A toy drone's rotor shaft joins a driven gear at the bottom to a propeller at the top. Its lower end is the datum.

- Gear: a 2.87 mm bore pressed on from 0 to 4.3 mm, with a key across its floor, 1.5 mm wide and 1.3 mm high.
- Two oiled bronze bushes, bore 3.01 mm, at 4.5 to 7.5 mm and 23.7 to 26.7 mm.
- Propeller: a 3.0 mm bore from 26.9 to 35 mm, with the same key at its closed end. A 1.4 mm screw crosses it at 30.8 mm, parallel to the key.

The propeller must slide on by hand, and its screw must find the hole without searching. Torque is 6 mN m at most, lift 0.54 N, speed 6,000 rpm. Six fly on each craft, so mass matters. The yearly need is 600,000.

The load is light, so a tube will do. With a 2.4 mm bore the shaft weighs about 0.65 g, against 1.9 g if solid, which saves 7.5 g a craft. Torsion is only 6 x 1.48 / 4.28 = 2 MPa in the full section.

Stainless 304 tube of 3 mm is notched, cross-holed, parted and chamfered on a tube machine, then tumbled and ground to 2.96 mm. That gives 0.05 mm running clearance in the bushes, a 0.09 mm press in the gear and a sliding fit in the propeller.

A notch across each end, 1.6 mm wide and 1.5 mm deep with a round bottom, takes the keys, so torque does not rely on the press or the screw. The 1.6 mm cross hole runs parallel to the notches: once the propeller drops over its key, the hole is in line. Chamfers of 0.15 mm ease the ends into bushes and hubs.

The part in CadQuery (millimetres):

```python
"""Rotor shaft. Gear end on z = 0."""

import cadquery as cq

SHAFT_D, SHAFT_BORE, SHAFT_L, SHAFT_Z, JOURNAL_D, SHAFT_CHAMFER = 3, 2.4, 35, -7.2, 2.96, 0.15
KEY_SLOT = 1.6
KEY_DEEP = 1.5
CROSS_Z = 23.6
CROSS_HOLE_D = 1.6


def key_bar(end, play=0):
    """Cutter for a notch: lies along y across the shaft's end at that height; its round tip makes the notch's bottom."""
    return (
        cq.Workplane("XZ", origin=(0, 0, end))
        .slot2D(2 * (KEY_DEEP - 2 * play), KEY_SLOT - play, 90)
        .extrude(SHAFT_D, both=True)
    )


shaft = (
    cq.Workplane("XY")
    .circle(JOURNAL_D / 2)
    .extrude(SHAFT_L)
    .edges("%CIRCLE")
    .chamfer(SHAFT_CHAMFER)
    .faces(">Z")
    .workplane()
    .hole(SHAFT_BORE)
)
for end in (0, SHAFT_L):
    shaft = shaft.cut(key_bar(end))

cross_hole = (
    cq.Workplane("XZ", origin=(0, 0, CROSS_Z - SHAFT_Z))
    .circle(CROSS_HOLE_D / 2)
    .extrude(SHAFT_D, both=True)
)

result = shaft.cut(cross_hole)
```
